Design the horizontal bar of a double-glazed window in a pass box door. One lies along the top and one along the bottom of each window; upright bars meet them at the corners.

- **Leaf:** 25 mm thick, with two skins of 1.2 mm stainless steel. Both have an opening 358 wide and 368 mm high.
- **Glass:** a pane of 355 x 365 x 5 mm on each side, 1.62 kg, with its outer face flush with the skin. A bonding layer 1 mm thick lies behind it. The 1.5 mm joint round the pane is filled with silicone and needs a floor.
- **View:** 300 x 310 mm clear, centred. The bar shows through the glass and should look dark and even.
- **Support:** the bar is held only between the skins, where it may reach 45 mm beyond the opening's edge.
- **Surroundings:** 15 to 30 °C.
- **Volume:** 2400 a year.

The bar must space two panes and also grip between two skins, at different thicknesses. An extrusion gives both in one section, and 2400 bars of 382 mm are 917 m a year, enough for a simple die. I choose 6063-T6, hollow, with 1.5 mm walls.

The heel is 12 mm wide and 22.6 high, which fills the leaf between its skins (25 - 2 x 1.2). It is bonded there, so no screw shows. From it a web runs 29 mm into the opening, from the edge at 368 mm to the clear view at 310. The web is 13 mm thick: 25 less two panes and two bonding layers. Each pane rests on 27.5 mm of it, and the last 1.5 mm is the floor of the silicone joint.

The ends are mitred at 45°, so the hollow section is closed by the next bar and the visible faces meet in a clean line. Black anodising, 15 µm, makes the frame dark behind the glass.

The model, in CadQuery:

```python
"""Window rail."""

import cadquery as cq

T = 1.2  # each skin of the door
DOOR_T = 25
WINDOW_W = 358
BORDER = 29
PANE_T = 5
TAPE_T = 1
BAR_HEEL, BAR_WALL = 12, 1.5  # part of the window bar between the skins


def window_section():
    """Hollow spacer between the panes, with a heel that lies between the door's skins."""
    heel, web, deep = DOOR_T / 2 - T, DOOR_T / 2 - PANE_T - TAPE_T, BAR_HEEL + BORDER
    profile = cq.Workplane("YZ")
    for inset in (0, BAR_WALL):
        half = [
            (inset, heel - inset),
            (BAR_HEEL - inset, heel - inset),
            (BAR_HEEL - inset, web - inset),
            (deep - inset, web - inset),
        ]
        profile = profile.polyline(half + [(y, -z) for y, z in reversed(half)]).close()
    return profile


length = WINDOW_W + 2 * BAR_HEEL
deep = BAR_HEEL + BORDER

# the ends are mitred at 45 degrees
mitre = (
    cq.Workplane("XY")
    .polyline([
        (-length / 2, 0),
        (length / 2, 0),
        (length / 2 - deep, deep),
        (-length / 2 + deep, deep),
    ])
    .close()
    .extrude(DOOR_T, both=True)
)

result = window_section().extrude(length / 2, both=True).intersect(mitre)
```
